A robot's fogging chamber stands on a shelf that slides out at the back for cleaning. One ledge on each side of the frame carries and guides it.

- The frame's side rails are 25 mm square steel tubes. Their inner faces are 315 mm apart, and they run 245 mm from rear post to front post.
- The shelf is 3 mm thick. Its straight side edges lie 312 mm apart and are 205 mm long. Its underside slides level with the rails' tops.
- At each side a hand-turned M4 screw goes down through the shelf, 150 mm from the middle and 20 mm from the side edge's rear end.
- The chamber weighs about 7 kg full. A hand may press on one side with another 100 N, so one ledge takes up to 135 N.
- Fog condenses nearby.
- 240 a year.

The rails stand too far apart to carry the shelf safely: it would rest on nothing at its 312 mm. Each ledge therefore reaches 15 mm inward from the rail and gives the shelf's edge 13.5 mm to slide on.

It is a flat strip of 3 mm mild steel, 205 mm long like the shelf's edge, laser-cut and welded to the rail from below, so the sliding face stays clean. It is coated with the frame.

At worst, 135 N acts at the inner edge, 15 mm from the rail. Even if only 30 mm of the strip's length helped, the stress would be 135 × 15 / 45 = 45 MPa.

A 5.4 mm hole, 20 mm from the rear end, takes an M4 clinch nut from below. It lies in the middle of the strip's width. The ledge is symmetrical across its width, so one piece serves both sides.

The model, in CadQuery:

```python
"""Shelf ledge. About its nut; welded from below to a side rail, flush with its top."""

import cadquery as cq

PLATE_T = 3
SHELF_X = (-135, 70)
SHELF_SCREW_X = -115
SHELF_LEDGE_W = 15
CLINCH_HOLE = {3: 4.2, 4: 5.4}

ledge = (
    cq.Workplane("XY")
    .center(sum(SHELF_X) / 2 - SHELF_SCREW_X, 0)
    .rect(SHELF_X[1] - SHELF_X[0], SHELF_LEDGE_W)
    .center(SHELF_SCREW_X - sum(SHELF_X) / 2, 0)
    .circle(CLINCH_HOLE[4] / 2)
    .extrude(PLATE_T)
)

result = ledge
```
